Insulate one stator slot so that enamelled wire never rests on iron and the winding passes 1500 V to the frame at up to 115 °C. The slot lies between two teeth 30° apart, with walls 2.9 mm from each tooth's axis, and runs from 23.9 to 33.5 mm along that axis, behind tips 9.1 mm wide. Its inner corners are rounded 0.8 mm and the tips' corners 0.3 mm. The stack is 59.5 mm long, has a 45 mm bore in which a rotor turns, and continues at each end in a plastic ring 3.25 mm thick with the same slots. At least 2.5 mm of surface must separate wire and iron. A winding needle still has to enter through the 2.6 mm slot mouth. After winding, a wedge of 0.25 mm film is slid in behind the tips and shuts the mouth; its feet lie between wire and liner, and begin 3.7 mm from each tooth's axis. With twelve slots a motor, 240,000 are used a year.

A thin film takes the least room from the copper, so I choose 0.25 mm polyester laminate of class F, cut flat and creased hot to the slot's own corners. It springs lightly against the walls until varnish fixes it.

The piece is 64.5 mm long, so a 2.5 mm cuff stands out at each end, inside the plastic ring. At the stack's ends, any path from wire to iron has to go round that cuff.

At the mouth the film does not stop behind the tooth tips. It turns round their corners and runs 1.6 mm down their sides, which guards the wire during winding and lengthens the path there as well. From the edge of the wedge's foot, round the lip and to the iron, it is 0.55 + 0.86 + 1.3 + 0.25 = 3.0 mm; without the wedge, wire could lie on the bend at the tip, and only 2.4 mm would be left. The lips end about 0.25 mm short of the bore, clear of the rotor. They narrow the mouth from 2.6 to 2.3 mm, which the needle has to pass.

CAD program (build123d, mm):

```python
"""Slot liner."""

import math
from build123d import *

SHEET = 0.35
SHEETS = 170
STACK_L = SHEET * SHEETS
TEETH = 12
TOOTH_W, TIP_W, TIP_BACK, TIP_R, SLOT_BACK, SLOT_R = 5.8, 9.1, 23.9, 0.3, 33.5, 0.8
LINER_T, LINER_CUFF, LINER_LIP = 0.25, 2.5, 1.6  # with the wedge in, from wire to iron it is 3 round the lips and over 2.5 round the cuffs


def lean(height, degrees):
    return height * math.tan(math.radians(degrees))


def across_slot(side):
    """Points beside the tooth on +x, mirrored to its neighbour, in the order in which a line round the slot meets them."""
    return [tuple(Vector(x, -y).rotate(Axis.Z, 360 / TEETH))[:2] for x, y in side[::-1]]


def slot_wall():
    """Corners of a slot's wall from one tooth tip to the next; the slot lies between the tooth on +x and its neighbour."""
    side = [(TIP_BACK, TIP_W / 2), (TIP_BACK, TOOTH_W / 2), (SLOT_BACK, TOOTH_W / 2)]
    return [*side, (SLOT_BACK, lean(SLOT_BACK, 180 / TEETH)), *across_slot(side)]


LINER_L = STACK_L + 2 * LINER_CUFF


def liner_fold():
    """Corners and radii of the liner's face toward the iron; its lips run on round the tooth tips into the slot's mouth."""
    lip, wall = [(TIP_BACK - LINER_LIP, TIP_W / 2)], slot_wall()
    return [*lip, *wall, *across_slot(lip)], [TIP_R, *[SLOT_R] * (len(wall) - 2), TIP_R]


def folded_film(corners, radii):
    """The film lies to the left of the line."""
    with BuildPart() as part:
        with BuildSketch():
            with BuildLine():
                offset(FilletPolyline(*corners, radius=radii), LINER_T, side=Side.LEFT)
            make_face()
        extrude(amount=LINER_L)
    return part.part


result = folded_film(*liner_fold())
```
